This part sits in the top of a mixer's column, holds the valve cartridge and links it to two supply tubes and the spout. Datum: centre of its lower face, z up, spout toward -x.

- Column: stainless, 37 mm bore; the part ends flush at z = 47.
- Cartridge: 25 mm diameter, standing from z = 26 to 47. Ports of 4.5 mm: inlets at (-3.1, ±5.4), outlet at (6.25, 0), each with a face seal 7.3 mm across. Two 3 mm pegs, 3 mm long, at (4.6, ±8).
- Retaining nut: M30 × 1, entering 6 mm from the top.
- Supply tubes: stainless, 8 mm outside, at (-2, ±6), ending at z = 17.
- Spout: 20 mm tube on z = 26.5, with a 16 mm spigot from x = -14 to -16.5 and a 12 mm bore.
- Permanent, watertight joints; 35 bar, 70 °C; 5 L/min.
- Handle torque on the pegs: 6 N m.
- 20,000 a year.

Three waterways must cross below a 25 mm cartridge without meeting. I turn the seat from 304 bar, 36.9 mm in diameter, and mill and drill the rest; 304 brazes to its stainless neighbours.

The pocket is 25.3 mm wide and 21 mm deep, with a smooth floor for the face seals. The M30 × 1 thread takes the top 6.5 mm of that depth and ends in a relief.

Inlet drillings of 4.5 mm run down to meet the tube sockets at z = 17. The outlet is at the back, so a 4.2 mm cross drilling on z = 22.5 brings the water forward between the inlets. It leaves 1.06 mm of wall on each side, stressed to about 7 MPa at 35 bar (3.5 × 2.25 / 1.06).

The spout's socket is stepped, 16.1 and 20.2 mm, to take spigot and tube. Grooves round the outside at z = 9 and 42 hold braze wire below and above the spout. The peg holes are 3.2 mm.

The part in FreeCAD (millimetres):

```python
"""Seat."""

import FreeCAD as App
import Part
from FreeCAD import Vector
from math import cos, radians, sin, tan

EDGE = 0.3  # broken edges
PLAY = 0.1  # on the diameter of brazed and slip fits
POINT = 140  # drill point
FILLER_W, FILLER_DEPTH, FILLER_SINK = 1.5, 1.3, 1  # grooves and countersinks that hold the rings of braze wire
BENCH_Z = 460  # the bench top, with the hoses and the fixing set below it
COLUMN_D, COLUMN_TOP = 40, BENCH_Z + 260
COLUMN_BORE = 37
SPOUT_D, SPOUT_Z = 20, BENCH_Z + 239.5
SPOUT_ROOT, SPIGOT_D, SPIGOT_L = 14, 16, 2.5  # a milled spigot starts in the seat's socket, this far from the axis
SOCKET_D, SPOUT_HOLE = SPIGOT_D + PLAY, SPOUT_D + 2 * PLAY
CARTRIDGE_D = 25
CARTRIDGE_SHOULDER = 21
CARTRIDGE_PORT = 4.5
CARTRIDGE_PX = 8
CARTRIDGE_PY = 4.6
SEAT_D, SEAT_L, POCKET_D = COLUMN_BORE - PLAY, 47, 25.3
SEAT_Z = COLUMN_TOP - SEAT_L
SEAT_GROOVES = (9, 42)  # braze wire below and above the spout
POCKET_DEPTH = CARTRIDGE_SHOULDER  # the nut clamps the cartridge on the floor, which squeezes its seals by 29%
FLOOR = SEAT_L - POCKET_DEPTH
SEAT_THREAD, SEAT_RELIEF, RELIEF = 6.5, 8, 0.4  # depths; a relief is RELIEF wider than its thread
PORT_R = CARTRIDGE_D / 4
INLETS = [(PORT_R * cos(radians(a)), PORT_R * sin(radians(a))) for a in (120, 240)]  # hot, cold; the outlet is at the back
INLET_DEPTH, OUTLET_DEPTH = 9, 6.5
PEGS, PEG_HOLE_D, PEG_HOLE_DEPTH = [(CARTRIDGE_PY, side * CARTRIDGE_PX) for side in (1, -1)], 3.2, 3.5
CROSS_D, CROSS_DROP = 4.2, 3.5  # from the outlet to the spout, under the floor
TAIL_D = 8
TAIL_DEPTH = 17
TAIL_SOCKET = TAIL_D + PLAY
TAILS = [(-2, 6), (-2, -6)]  # hot, cold
NUT_M = 30


def point(d):
    """Length of a drill's point."""
    return d / 2 / tan(radians(POINT / 2))


def drilled(d, depth):
    """The room that a drill leaves, from z = 0 down."""
    bore = Part.makeCylinder(d / 2, depth, Vector(0, 0, -depth))
    tip = Part.makeCone(d / 2, 0, point(d), Vector(0, 0, -depth), Vector(0, 0, -1))
    return bore.fuse(tip)


def groove(d, root, width):
    """The room of a groove between two diameters, centred on z = 0."""
    base = Vector(0, 0, -width / 2)
    return Part.makeCylinder(d / 2, width, base).cut(Part.makeCylinder(root / 2, width, base))


def tail_socket(depth):
    """The room for a tail's end and its ring of braze wire, from z = 0 up."""
    r = TAIL_SOCKET / 2
    sink = Part.makeCone(r + FILLER_SINK, r, FILLER_SINK)
    bore = Part.makeCylinder(r, depth - FILLER_SINK, Vector(0, 0, FILLER_SINK))
    tip = Part.makeCone(r, 0, point(TAIL_SOCKET), Vector(0, 0, depth))
    return sink.multiFuse([bore, tip])


seat = Part.makeCylinder(SEAT_D / 2, SEAT_L)
seat = seat.makeChamfer(EDGE, [e for e in seat.Edges if e.BoundBox.ZMax < EDGE])
for d, bottom, height in (
    (POCKET_D, FLOOR, POCKET_DEPTH),
    (NUT_M, SEAT_L - SEAT_THREAD, SEAT_THREAD),
    (NUT_M + RELIEF, SEAT_L - SEAT_RELIEF, SEAT_RELIEF - SEAT_THREAD),
):
    seat = seat.cut(Part.makeCylinder(d / 2, height, Vector(0, 0, bottom)))
for places, d, depth in (
    (INLETS, CARTRIDGE_PORT, INLET_DEPTH),
    ([(PORT_R, 0)], CARTRIDGE_PORT, OUTLET_DEPTH),
    (PEGS, PEG_HOLE_D, PEG_HOLE_DEPTH),
):
    hole = drilled(d, depth)
    for x, y in places:
        seat = seat.cut(hole.translated(Vector(x, y, FLOOR)))

socket, filler = tail_socket(TAIL_DEPTH), groove(COLUMN_D, SEAT_D - 2 * FILLER_DEPTH, FILLER_W)
for x, y in TAILS:
    seat = seat.cut(socket.translated(Vector(x, y, 0)))
for z in SEAT_GROOVES:
    seat = seat.cut(filler.translated(Vector(0, 0, z)))

for d, start, z in (
    (SOCKET_D, -SPOUT_ROOT, SPOUT_Z - SEAT_Z),
    (SPOUT_HOLE, -SPOUT_ROOT - SPIGOT_L, SPOUT_Z - SEAT_Z),
    (CROSS_D, PORT_R, FLOOR - CROSS_DROP),
):
    seat = seat.cut(Part.makeCylinder(d / 2, SEAT_D, Vector(start, 0, z), Vector(-1, 0, 0)))

result = seat.removeSplitter()
Part.show(result)
```
